The lower front of a mobile robot's base needs a skin that takes knocks from trolleys and carries a contact bumper. x runs across, y back from the wheel axle, z up from the floor.

- Outer face in line with the cover above: 425 mm wide, front at y = -275, corners cut off 45 by 45 mm. It meets the rear skirt at y = -33.
- Height: a scanner looks out from z = 207 upward. The bumper is glued on between z = 37 and 54.
- In front, on the centre line: a charging recess 138 mm wide from z = 55 to 123, and a camera that needs a 92 by 27 mm oval view at z = 145.
- Thin leads come through for the bumper (x = 62, z = 45) and for two corner lights (x = ±150, z = 203).
- Drive wheels: 170 mm across, axle at z = 85, their outer faces 3.5 mm inside the skin's outer face. They are sprung, and travel 12 mm up and 15 mm down from there.
- Brackets and a shelf with a 0.8 kg scanner are fixed to its inside.
- 100 a year.

A skin with flat faces, many openings and things fixed to its back suits folded sheet. I use 1.5 mm DC01 steel: it welds well, so brackets and scanner shelf need no screws through the visible face. The whole is powder coated after welding.

One strip runs from wheel to wheel with four 45° bends, so there is no joint at the corners, where knocks land. The bends are 14 mm in radius outside, gentle enough for the glued bumper to follow.

All openings are laser-cut in the flat: the 138 by 68 mm recess, the oval and three 3 mm lead holes. They lie in the flat front, clear of the bends.

The skin reaches from z = 36, just under the bumper, to z = 207, the lower edge of the scanner's view. Near the wheels only 2 mm would remain between sheet and tyre, too little for a panel that gives when pushed. So each end is cut away round the tyre over the wheel's whole travel: 87 mm radius about z = 97 at the top and about z = 70 at the bottom, joined by an upright edge at y = -87. That leaves 30 mm of sheet above the wheel where the skirts meet.

A plain 87 mm arc about the axle would clear the wheel only at rest. Fully raised, the tyre would come up to 10 mm behind the sheet, and fully dropped 6 mm, again with only 2 mm between them. The rear skirt faces the same wheel, so I ask its designer for the same cut, with the wheel covers' screws moved clear of it.

CAD program (CadQuery, mm):

```python
"""Front skirt."""

import math
import cadquery as cq

SIDES = (1, -1)

BASE_X, BASE_Y, CORNER, CORNER_R = 212.5, 275, 45, 14  # half width, half length, chamfer and its radius
HEM = 36
SLOT_LOW = 207
SLOT_END = -33
SKIRT_T = 1.5
WHEEL_D = 170
AXLE_Z = WHEEL_D / 2
DROOP, BUMP = 15, 12  # a drive wheel's travel, down and up
DOCK_W = 138
DOCK_LOW = 55
DOCK_HIGH = 123
WINDOW, WINDOW_Z = (92, 27), 145
LIGHT_Z = SLOT_LOW - 3
LIGHT_WIRE_X, BUMPER_WIRE_Z, BUMPER_WIRE_X = 150, 45, {"front": 62, "rear": 145}


def front_path(inset, end):
    x, y, c = BASE_X - inset, BASE_Y - inset, CORNER - inset * (2 - math.sqrt(2))
    return [(-x, end), (-x, c - y), (c - x, -y), (x - c, -y), (x, c - y), (x, end)]


DOCK_Z = (DOCK_LOW + DOCK_HIGH) / 2


def front_block(inset):
    """The base's front, filled, with its four corners rounded."""
    return (
        cq.Workplane("XY", origin=(0, 0, HEM))
        .polyline(front_path(inset, SLOT_END - 0.2))
        .close()
        .extrude(SLOT_LOW - HEM)
        .edges("|Z and (not >Y)")
        .fillet(CORNER_R - inset)
    )


def wheel_arch():
    """It clears the tyre by 2 over the wheel's whole travel."""
    r, low, high = AXLE_Z + 2, AXLE_Z - DROOP, AXLE_Z + BUMP
    return (
        cq.Workplane("YZ")
        .moveTo(0, (low + high) / 2)
        .slot2D(high - low + 2 * r, 2 * r, 90)
        .extrude(BASE_X + 5, both=True)
    )


openings = (
    cq.Workplane("XZ", origin=(0, -BASE_Y - 1, 0))
    .moveTo(0, DOCK_Z)
    .rect(DOCK_W, DOCK_HIGH - DOCK_LOW)
    .moveTo(0, WINDOW_Z)
    .slot2D(*WINDOW)
    .pushPoints([(BUMPER_WIRE_X["front"], BUMPER_WIRE_Z), *[(s * LIGHT_WIRE_X, LIGHT_Z - 1) for s in SIDES]])
    .circle(1.5)
    .extrude(-5)
)

result = front_block(0).cut(front_block(SKIRT_T)).cut(openings).cut(wheel_arch())
```
